- Fixes a crank handle to a small handwheel so that the handle spins freely in the fingers.
- Handle: a tube 18.5 mm long with a 5.5 mm bore, 7 mm outside at its free end.
- Wheel: a threaded M4 hole through a disc 4.5 mm thick. The thread must not stick out at the back.
- Finger force: up to 14 N, at worst at the handle's free end.
- It must go in and come out with a common hand tool from the free end.
- Handled daily, in dust and with damp hands. 1,200 a year.

A plain screw tightened on the handle would clamp it. This one has a shoulder that seats on the wheel and is 18.7 mm long, so the 18.5 mm handle keeps 0.2 mm of end play however hard the screw is driven. The shoulder is 5.4 mm in diameter, 0.1 mm under the handle's bore.

The head is 7 mm in diameter, like the handle's end, with a rounded edge and a slot for a screwdriver.

The M4 end is 4.5 mm long, level with the back of the disc. A 3 mm relief lets the shoulder sit flat, and it is the weakest place: 14 N at the far end bends it with 0.26 N m, or about 100 MPa. Drawn free-cutting steel takes that.

Turned from bar, slotted, and chromed against damp hands.

The part in OpenSCAD (millimetres):

```openscad
// Handle axle. A slotted shoulder screw; z = 0 seats on the wheel.

$fn = 96;

LEAD_IN = 0.5;                  // chamfer on bores, seats and shaft ends
WHEEL_T = 4.5;
M4_RELIEF_D = 3;
M4_RELIEF_W = 1.1;
CRANK_SCREW = 4;
HANDLE_L = 18.5;
HANDLE_PLAY = 0.2;
AXLE_D = 5.4;
AXLE_THREAD_L = WHEEL_T;
AXLE_HEAD_D = 7;
AXLE_HEAD_L = 1.8;
AXLE_HEAD_R = 1;                // rounded rim of the head
AXLE_SLOT = [1.191, 0.9];       // width, depth

AXLE_L = HANDLE_L + HANDLE_PLAY;
AXLE_END = AXLE_L + AXLE_HEAD_L;

// The half section that is revolved about Z.
module axle_section() {
    polygon([
        [0, -AXLE_THREAD_L],
        [CRANK_SCREW / 2 - LEAD_IN, -AXLE_THREAD_L],
        [CRANK_SCREW / 2, -AXLE_THREAD_L + LEAD_IN],
        [CRANK_SCREW / 2, -M4_RELIEF_W],
        [M4_RELIEF_D / 2, -M4_RELIEF_W],
        [M4_RELIEF_D / 2, 0],
        [AXLE_D / 2, 0],
        [AXLE_D / 2, AXLE_L],
        [AXLE_HEAD_D / 2, AXLE_L],
        for (i = [0 : 24])
            let (a = 90 * i / 24)
            [AXLE_HEAD_D / 2 - AXLE_HEAD_R + AXLE_HEAD_R * cos(a),
             AXLE_END - AXLE_HEAD_R + AXLE_HEAD_R * sin(a)],
        [0, AXLE_END]
    ]);
}

difference() {
    rotate_extrude() axle_section();
    translate([0, 0, AXLE_END])
        cube([AXLE_HEAD_D, AXLE_SLOT[0], 2 * AXLE_SLOT[1]], center = true);
}
```
